Under one arm of a quadcopter hangs a T-shaped control antenna, and this part holds it crosswise at 125 mm from the aircraft's centre. The arm is 16 mm wide and 5 mm thick there, its underside 7.6 mm above the floor when the aircraft stands without its battery, with a channel 12 mm wide in its underside and three motor leads on top; the antenna has a body 5 mm thick and 28 mm long, thin rods 2.2 mm thick that reach 150 mm from tip to tip, and a stem 4 mm thick and 22 mm long that points to the centre. It weighs 3.5 g, must stay put through vibration and landings on grass yet come out without tools, and the arm may not be drilled; 200 holders are needed a year.

Since the arm can't be drilled, two zip ties hold this piece to it. One passes through slots in a pair of ears, so the holder can't slide out of it. Where the ties pass underneath, the holder is 1 mm shallower than at its crossbar, so they end flush with the crossbar's lowest face.

The ears sit 98 mm from the aircraft's centre so that the antenna comes out without tools. The stem reaches in to 103 mm; with the ears at 109 mm, on a block 11 mm shorter, their tie would cross under it and have to be cut. At 98 mm the tie, 2.5 mm wide, clears the stem's end by 103 - 98 - 1.25 = 3.75 mm. Only the antenna's thin lead runs over the tie; once unplugged from the radio receiver, it slides out through the channel, 4.4 mm wide and 4.2 mm high there.

The crossbar is 12 x 38 mm and backs the antenna's body and the roots of its rods. A 48 mm long block along the arm takes the stem and carries the ears. All channels open downward with 0.2 mm of play.

Play alone would let the antenna rattle, so two pairs of jaws grip its body. They are 0.8 mm thick and 9.3 mm long, with a mouth of 4.4 mm for the 5 mm body. Each bends 0.3 mm on a lever of about 4.5 mm, a strain of 3 x 0.8 x 0.3 / (2 x 4.5²) = 1.8 %, which PA12 takes. Slits of 0.7 mm give them room. Powder printing, channels up, makes the jaws without supports.

The model, in CadQuery:

```python
"""Dipole holder. In the arm's axes, with the dipole over its origin; the channels open downward, and jaws in them grip its body at both ends."""

import math

import cadquery as cq

ARM_W = 16
LOWER_T = 2
STRAP_T, BATTERY_PAD_T = 1.6, 4  # battery strap and pad, on which the aircraft stands; with its 2 mm bottom plate they set the height of the arm's underside, ARM_Z
BOTTOM_Z = STRAP_T + BATTERY_PAD_T
ARM_Z = BOTTOM_Z + LOWER_T
LEAD_IN = 0.3
PRINT_PLAY = 0.2
DIPOLE_S = 125
DIPOLE_Z = 3
DIPOLE_D = 2.2
DIPOLE_BODY_D = 5
DIPOLE_BODY_L = 28
DIPOLE_STEM_D = 4
HOLDER_BAR_W, HOLDER_BAR_L, HOLDER_IN, HOLDER_OUT = 12, 38, 91, 139
CLIP_IN, CLIP_T, CLIP_SLIT, CLIP_ROOT_Z, CLIP_BARB, CLIP_GRIP = 4, 0.8, 0.7, 6.4, 0.3, 0.08  # two pairs of jaws snap round the dipole's body
EAR_S, EAR_ROOT, EAR_TIP, EAR_REACH, EAR_T = 98, 12, 6, 14, 2  # the ears' tie passes inward of the dipole's stem, which ends at 103
TIE_W = 2.5
TIE_T = 1

ear_x = EAR_S - DIPOLE_S
ear = [(ear_x - EAR_ROOT / 2, ARM_W / 2), (ear_x - EAR_TIP / 2, EAR_REACH), (ear_x + EAR_TIP / 2, EAR_REACH), (ear_x + EAR_ROOT / 2, ARM_W / 2)]
ears = (
    cq.Workplane("XY", origin=(0, 0, ARM_Z - EAR_T))
    .polyline([(x, -y) for x, y in ear] + ear[::-1])
    .close()
    .extrude(EAR_T)
    .faces("<Y or >Y")
    .edges("|Z")
    .fillet(1)
)
arm = cq.Workplane("XY", origin=(HOLDER_IN - DIPOLE_S, 0, TIE_T)).box(
    HOLDER_OUT - HOLDER_IN, ARM_W, ARM_Z - TIE_T, centered=(False, True, False)
)
tie_slots = (
    cq.Workplane("XY", origin=(0, 0, ARM_Z))
    .pushPoints([(ear_x, side * (ARM_W / 2 + TIE_T / 2 + PRINT_PLAY)) for side in (1, -1)])
    .box(TIE_W + 3 * PRINT_PLAY, TIE_T + 2 * PRINT_PLAY, 2 * EAR_T)
)
holder = (
    cq.Workplane("XY")
    .box(HOLDER_BAR_W, HOLDER_BAR_L, ARM_Z, centered=(True, True, False))
    .edges("|Y")
    .chamfer(1)
    .union(arm)
    .union(ears)
    .cut(tie_slots)
)

for plane, d, length, both in (("XZ", DIPOLE_BODY_D, DIPOLE_BODY_L / 2 + PRINT_PLAY, True), ("XZ", DIPOLE_D, HOLDER_BAR_L, True), ("YZ", DIPOLE_STEM_D, -HOLDER_BAR_L, False)):
    width = d + 2 * PRINT_PLAY
    channel = (
        cq.Workplane(plane)
        .center(0, DIPOLE_Z - ARM_Z / 2)
        .slot2D(ARM_Z + width, width, 90)
        .extrude(length, both=both)
    )
    holder = holder.cut(channel)

radius, mouth, length = (DIPOLE_BODY_D - CLIP_GRIP) / 2, DIPOLE_BODY_D / 2 - CLIP_BARB, DIPOLE_BODY_L / 2 - CLIP_IN - CLIP_SLIT
back = radius + CLIP_T
barb_angle = math.acos(mouth / radius)
jaw = (
    cq.Workplane("XZ")
    .moveTo(radius + LEAD_IN / 2, 0)
    .lineTo(back, 0)
    .lineTo(back, CLIP_ROOT_Z)
    .lineTo(radius, CLIP_ROOT_Z)
    .lineTo(radius, DIPOLE_Z)
    .threePointArc(
        (radius * math.cos(barb_angle / 2), DIPOLE_Z - radius * math.sin(barb_angle / 2)),
        (mouth, DIPOLE_Z - radius * math.sin(barb_angle)),
    )
    .lineTo(mouth, DIPOLE_Z / 2)
    .close()
    .extrude(length / 2, both=True)
)
# the jaws press the body against this ridge
ridge = cq.Workplane("XY", origin=(0, 0, DIPOLE_Z + DIPOLE_BODY_D / 2)).box(
    radius, length, CLIP_ROOT_Z - DIPOLE_Z - DIPOLE_BODY_D / 2, centered=(True, True, False)
)
pocket = cq.Workplane("XY").box(
    2 * (back + CLIP_SLIT), length + 2 * CLIP_SLIT, CLIP_ROOT_Z, centered=(True, True, False)
)
for side in (1, -1):
    middle = (0, side * (CLIP_IN + length / 2), 0)
    holder = holder.cut(pocket.translate(middle))
    for part in (jaw, jaw.mirror("YZ"), ridge):
        holder = holder.union(part.translate(middle))

result = holder
```
